A caster's stem stands still in the leg of an office chair while the nylon body swings round it. Heights are from the leg's underside.

- Above: a socket of 11.1 mm bore for a stem of 11 × 22 mm. A split ring of 1.2 mm wire, at 13 to 15.4 mm, grips it. The ring goes on sideways, and a die must close it to 8 mm inside.
- Below: a greased sleeve from −3.5 mm, with bearing lands of 10 to 10.14 mm bore (−13 to −4.7 mm) and 9.5 to 9.34 mm bore (−23.65 to −33 mm).
- A flat spring ring, 0.7 × 3 mm, centred at −21.5 mm, keeps the body on the stem. It springs out into a 10 mm groove in the sleeve (−19.35 to −23.65 mm), and must close into the stem to pass the 9.5 mm bore just above that groove.
- A 6 mm ball, centred at −34.2 mm, takes the thrust.
- Load: 500 N down, with the wheels 20 mm to one side.
- Damp floors; 1,000,000 a year.

500 N at 20 mm bends the stem with 10 N·m, most of all just under the leg. There it is 9.85 mm thick and sees 107 MPa, well within low-carbon steel.

I head it from C10C wire: the lower part is extruded, collar and head are upset, and only the two ring grooves are turned. Zinc plating keeps off rust. The 15 mm collar stops it against the leg and stays clear of the sleeve. The rounded head finds the socket.

The journals are 9.8 and 9.3 mm, for about 0.2 mm of play. Both taper slightly with the drafted lands, so that they bear along their length.

The upper groove is 8 mm across, as the die needs, and swallows the whole wire. The lower one is 7.9 mm, so the closed flat ring lies flush with the 9.3 mm journal. A shallow cup in the tip centres the ball.

CAD program (FreeCAD, mm):

```python
"""Stem."""

import math

import FreeCAD as App
import Part
from FreeCAD import Vector

PLAY = 0.2  # of the stem in its greased bores, on the diameter
LEAD_IN = 0.6
UPPER_BORE = 10
UPPER_LAND_Z = 25
LOWER_BORE = 9.5
CATCH_Z = 16.5
COLLAR_Z = 38  # the leg's underside; this, UPPER_LAND_Z and CATCH_Z are heights above the wheels' axle, all others are from the leg's underside
STEM_D, STEM_L = 11, 22  # mates with the standard 11 x 22 grip ring socket of a chair base
HEAD_FLAT_D, HEAD_ROUND_H = 6.6, 3.5
COLLAR_D, COLLAR_T, COLLAR_CONE, COLLAR_FILLET = 15, 2.5, 0.7, 0.4
GRIP_GROOVE_D, GRIP_GROOVE_Z, GRIP_GROOVE_W = 8, 13, 2.4  # deep enough for a die to close the ring past its springback
JOURNAL_D, JOURNAL_Z, JOURNAL_FLARE = UPPER_BORE - PLAY, UPPER_LAND_Z - COLLAR_Z, 0.05  # it widens toward the collar, as its land does
PIVOT_D, PIVOT_L = LOWER_BORE - PLAY, 32
TIP_D, TIP_CHAMFER, TIP_ROUND = 9.1, 0.5, 2  # below its groove the pivot tapers, to lie along the drafted land under load
KEEP_T = 0.7
KEEP_H = 3
KEEP_GROOVE_D, KEEP_GROOVE_W = PIVOT_D - 2 * KEEP_T, KEEP_H + 0.2  # the ring closes into this as the stem goes in
KEEP_GROOVE_Z = CATCH_Z - COLLAR_Z - KEEP_GROOVE_W / 2
CUP_R = 3.1
CUP_DEPTH = 0.8


def groove(d, low, width):
    """What a square groove takes from a pin."""
    base = Vector(0, 0, low)
    return Part.makeCylinder(STEM_D, width, base).cut(Part.makeCylinder(d / 2, width, base))


def corner_at(shape, radius, z):
    """Picks the round edge of this radius at this height."""
    return [
        e
        for e in shape.Edges
        if isinstance(e.Curve, Part.Circle)
        and abs(e.Curve.Radius - radius) < 1e-3
        and abs(e.Curve.Center.z - z) < 1e-3
    ]


def stem_blank():
    """The stem as headed."""
    r, pivot, journal, rim = STEM_D / 2, PIVOT_D / 2, JOURNAL_D / 2, (COLLAR_D - COLLAR_T) / 2
    tip, neck = (TIP_D / 2, 2 * TIP_CHAMFER - PIVOT_L), (journal + JOURNAL_FLARE / 2, -COLLAR_T - COLLAR_CONE)
    lower = Part.makePolygon([
        Vector(x, 0, z)
        for x, z in (
            (HEAD_FLAT_D / 2, STEM_L),
            (0, STEM_L),
            (0, -PIVOT_L),
            (TIP_D / 2 - TIP_CHAMFER, -PIVOT_L),
            tip,
            (pivot, KEEP_GROOVE_Z),
            (pivot, JOURNAL_Z - LEAD_IN),
            (journal, JOURNAL_Z),
            neck,
            (rim, -COLLAR_T),
        )
    ])
    collar = Part.Arc(Vector(rim, 0, -COLLAR_T), Vector(COLLAR_D / 2, 0, -COLLAR_T / 2), Vector(rim, 0, 0))
    shoulder = STEM_L - HEAD_ROUND_H
    upper = Part.makePolygon([Vector(rim, 0, 0), Vector(r, 0, 0), Vector(r, 0, shoulder)])

    # the head's arc leaves the shank tangentially
    inset = r - HEAD_FLAT_D / 2
    head_r = (inset**2 + HEAD_ROUND_H**2) / (2 * inset)
    half = math.atan2(HEAD_ROUND_H, head_r - inset) / 2
    head = Part.Arc(
        Vector(r, 0, shoulder),
        Vector(r - head_r + head_r * math.cos(half), 0, shoulder + head_r * math.sin(half)),
        Vector(HEAD_FLAT_D / 2, 0, STEM_L),
    )

    profile = Part.Wire(lower.Edges + [collar.toShape()] + upper.Edges + [head.toShape()])
    blank = Part.Face(profile).revolve(Vector(0, 0, 0), Vector(0, 0, 1), 360)
    for corner, radius in (((r, 0), COLLAR_FILLET), (neck, COLLAR_FILLET), (tip, TIP_ROUND)):
        blank = blank.makeFillet(radius, corner_at(blank, *corner))
    cup = Part.makeSphere(CUP_R, Vector(0, 0, CUP_DEPTH - CUP_R - PIVOT_L))
    return blank.cut(cup)


result = (
    stem_blank()
    .cut(groove(GRIP_GROOVE_D, GRIP_GROOVE_Z, GRIP_GROOVE_W))
    .cut(groove(KEEP_GROOVE_D, KEEP_GROOVE_Z, KEEP_GROOVE_W))
)
Part.show(result)
```
